Job: carry the torque of a servo motor into the gear that turns a welding robot on its base. One per robot, 400 a year.

All heights are from the motor's flange face, along its shaft. The shaft is 19 mm in diameter and 55 mm long, with a 6 mm wide key from 10 to 52 mm. The motor's pilot stands 3 mm proud of the flange. The mating gear has 68 teeth, module 2, 20° pressure angle, and its teeth lie between 52 and 64 mm. The centre distance is 88 mm. The part goes in with the motor, through a 48 mm bore.

Peak torque is 14 N m in both directions, with frequent reversals, at up to 4,200 rpm. Play in the mesh shows at the torch, so keep it small. The gear room is greased and closed.

The centre distance settles the teeth: 2 x 88 / 2 - 68 = 20, on a 40 mm pitch circle. The tip is 44 mm across and passes the 48 mm bore.

At 14 N m the tooth force is 14 / 0.020 = 700 N. On a 12 mm face that gives 700 / (12 x 2 x 0.32) = 91 MPa at the root. Wear from reversals matters more than strength, so I take 16MnCr5, turned, broached and hobbed, then hardened and ground. The tooth thickness is cut 0.05 mm under for running play.

The mating gear lies mostly past the shaft's end, so a long hub carries the teeth out to it. The hub starts at 6 mm, clear of the pilot. Its diameter is 34 mm, just under the 35 mm tooth root, so the hob runs out freely. Above the keyway 5.2 mm remains to the root.

An M6 set screw at 25 mm, a quarter turn from the key, holds the pinion endways. Spur teeth give no thrust.

The model, in build123d:

```python
"""J1 pinion."""

import math
from typing import NamedTuple
from build123d import *

def polar(r, angle):
    return r * math.cos(math.radians(angle)), r * math.sin(math.radians(angle))


def circle_of(count, pcd, start=0):
    return [polar(pcd / 2, start + 360 * k / count) for k in range(count)]


def radial_face(r, angle, z):
    return Plane((*polar(r, angle), z), (0, 0, 1), (*polar(1, angle), 0))


COARSE = {3: 0.5, 4: 0.7, 5: 0.8, 6: 1.0, 8: 1.25, 10: 1.5, 12: 1.75}  # pitch of each metric thread


class Pocket(NamedTuple):
    """A milled face, recess or bore: all within the outline goes, from `over` above the face to `depth` below it."""
    face: Plane
    outline: list
    depth: float = 0
    over: float = 0
    lead: float = 0  # chamfer at the mouth of a bore


class Holes(NamedTuple):
    """Drilled holes, tapped if they have a pitch; `sink` is a counterbore's diameter and depth."""
    face: Plane
    at: list
    d: float
    depth: float
    pitch: float = 0
    through: bool = False
    sink: tuple = ()
    over: float = 0


def tapped(face, at, size, depth, through=False, pitch=0, **more):
    return Holes(face, at, size, depth, pitch or COARSE[size], through, **more)


class Servo(NamedTuple):
    """AC servo motor with brake and encoder; its flange lies on z = 0 and its shaft points up."""
    frame: float
    pilot: float
    holes: list
    screw: int
    flange: float
    body: float
    cap: float
    shaft: float
    shaft_length: float
    plug: tuple
    key: float
    end_screw: int = 0


BIG_SERVO = Servo(100, 95, circle_of(4, 115, 45), 8, 10, 120, 52, 19, 55, (26, 32), 6, 6)  # 2 kW, J1 and J2
J1_MODULE = 2
J1_PINION_TEETH = 20
BACKLASH = 0.05
J1_GEAR_Z = (138, 150)
J1_MOTOR_Z = 202


def arcs(outline, inset=0):
    """Centre, radius, start angle and sweep of each arc of an outline that is drawn in by inset."""
    normals = [math.atan2(y1 - y0, x1 - x0) - math.acos((r0 - r1) / math.hypot(x1 - x0, y1 - y0)) for (x0, y0, r0), (x1, y1, r1) in zip(outline, outline[1:] + outline[:1])]
    return [(x, y, r - inset, a, (b - a) % math.tau if r > 0 else -((a - b) % math.tau)) for (x, y, r), a, b in zip(outline, normals[-1:] + normals, normals)]


def profile(outline, inset=0):
    if len(outline) == 1:
        return Wire.make_circle(outline[0][2] - inset, Plane((*outline[0][:2], 0)))
    bends = [[Vector(x + r * math.cos(a + sweep * f), y + r * math.sin(a + sweep * f)) for f in (0, 0.5, 1)] for x, y, r, a, sweep in arcs(outline, inset)]
    return Wire([edge for bend, following in zip(bends, bends[1:] + bends[:1]) for edge in (Edge.make_three_point_arc(*bend), Edge.make_line(bend[2], following[0]))])


def prism(outline, plane, low, high, inset=0):
    return Solid.extrude(plane.offset(low) * Face(profile(outline, inset)), plane.z_dir * (high - low))


def turned(points, plane=Plane.XY):
    """A solid of revolution about the plane's normal, from points (radius, height) or (radius, height, fillet)."""
    face = Face(Wire.make_polygon([(r, 0, z) for r, z, *_ in points]))
    for r, z, radius in (p for p in points if len(p) == 3):
        face = face.fillet_2d(radius, [face.vertices().sort_by_distance((r, 0, z))[0]])
    return plane * Solid.revolve(face, 360, Axis.Z)


def stepped(*steps, plane=Plane.XY):
    """A solid of cylinders (diameter, from, to) that follow each other."""
    return turned([(0, steps[0][1]), *[(d / 2, z) for d, low, high in steps for z in (low, high)], (0, steps[-1][2])], plane)


def drill_depth(holes):
    """How deep the drill's full diameter goes."""
    return holes.depth + (0.3 if holes.through else 3 * holes.pitch)


def cutters(feature):
    """What the tools take away for a Pocket or for Holes."""
    if isinstance(feature, Pocket):
        if not feature.lead:
            return [prism(feature.outline, feature.face, -feature.depth, feature.over)]
        r = feature.outline[0][2]
        return [turned([(0, -feature.depth), (r, -feature.depth), (r, -feature.lead), (r + feature.lead, 0), (0, 0)], feature.face)]
    r, core, end = feature.d / 2, (feature.d - feature.pitch) / 2, -drill_depth(feature)
    tip = [(0, end), (r, end)] if feature.through else [(0, end - 0.6 * core), (core, end), *([(core, -feature.depth), (r, -feature.depth)] if feature.pitch else [])]
    mouth = [(r, -feature.sink[1]), (feature.sink[0] / 2, -feature.sink[1]), (feature.sink[0] / 2, feature.over)] if feature.sink else [(r, feature.over)]
    hole = turned([*tip, *mouth, (0, feature.over)])
    return [feature.face.location * Pos(x, y) * hole for x, y in feature.at]


def machine(*features):
    for feature in features:
        add(cutters(feature), mode=Mode.SUBTRACT)


def tooth_flank(module, teeth, backlash, heights):
    """Radius and half the tooth's angle at heights (in modules) above the pitch circle of a 20 degree involute."""
    pitch_r, pressure = module * teeth / 2, math.radians(20)
    radii = [pitch_r + module * h for h in heights]
    rolls = [math.acos(min(1, pitch_r * math.cos(pressure) / r)) for r in radii]
    return [(r, (math.pi * module / 2 - backlash) / (2 * pitch_r) + math.tan(pressure) - pressure - math.tan(a) + a) for r, a in zip(radii, rolls)]


def spur_gear(module, teeth, low, high):
    (root, foot), *flank = tooth_flank(module, teeth, BACKLASH, (-1.25, -0.6, 0.2, 1))
    edges = []
    for k in range(teeth):
        middle, step = math.tau * k / teeth, math.tau / teeth
        rising, falling = ([Vector(r * math.cos(middle + way * a), r * math.sin(middle + way * a), low) for r, a in [(root, foot), *flank]] for way in (-1, 1))
        tip, floor, following = (Vector(r * math.cos(a), r * math.sin(a), low) for r, a in ((flank[-1][0], middle), (root, middle + step / 2), (root, middle + step - foot)))
        edges += [Edge.make_line(*rising[:2]), Edge.make_three_point_arc(*rising[1:]), Edge.make_three_point_arc(rising[3], tip, falling[3]),
                  Edge.make_three_point_arc(*falling[:0:-1]), Edge.make_line(falling[1], falling[0]), Edge.make_three_point_arc(falling[0], floor, following)]
    return Solid.extrude(Face(Wire(edges)), (0, 0, high - low))


def keyway_top(motor):
    return motor.shaft / 2 + motor.key / 2 - 0.2  # DIN 6885


def keyway(motor, low, high):
    return Solid.make_box(keyway_top(motor), motor.key, high - low, Plane((0, -motor.key / 2, low)))


PINION_HUB, PINION_START, PINION_TEETH_AT = 34, 6, (J1_MOTOR_Z - J1_GEAR_Z[1], J1_MOTOR_Z - J1_GEAR_Z[0])  # from the motor's flange
PINION_SET_HOLE = tapped(radial_face(PINION_HUB / 2, 90, 25), [(0, 0)], 6, 9, True)
PINION_PROFILE = [(BIG_SERVO.shaft / 2 + 0.5, PINION_START), (PINION_HUB / 2 - 1, PINION_START), (PINION_HUB / 2, PINION_START + 1), (PINION_HUB / 2, PINION_TEETH_AT[0]),
                  (J1_MODULE * (J1_PINION_TEETH / 2 + 1), PINION_TEETH_AT[0]), (J1_MODULE * (J1_PINION_TEETH / 2 + 1), PINION_TEETH_AT[1]),
                  (BIG_SERVO.shaft / 2, PINION_TEETH_AT[1]), (BIG_SERVO.shaft / 2, PINION_START + 0.5)]

with BuildPart() as pinion:
    add(turned([*PINION_PROFILE[:4], (BIG_SERVO.shaft / 2, PINION_TEETH_AT[0]), PINION_PROFILE[-1]]))
    add(spur_gear(J1_MODULE, J1_PINION_TEETH, *PINION_TEETH_AT))
    add([stepped((BIG_SERVO.shaft, 0, PINION_TEETH_AT[1])), keyway(BIG_SERVO, 0, PINION_TEETH_AT[1])], mode=Mode.SUBTRACT)
    machine(PINION_SET_HOLE)

result = pinion.part
```
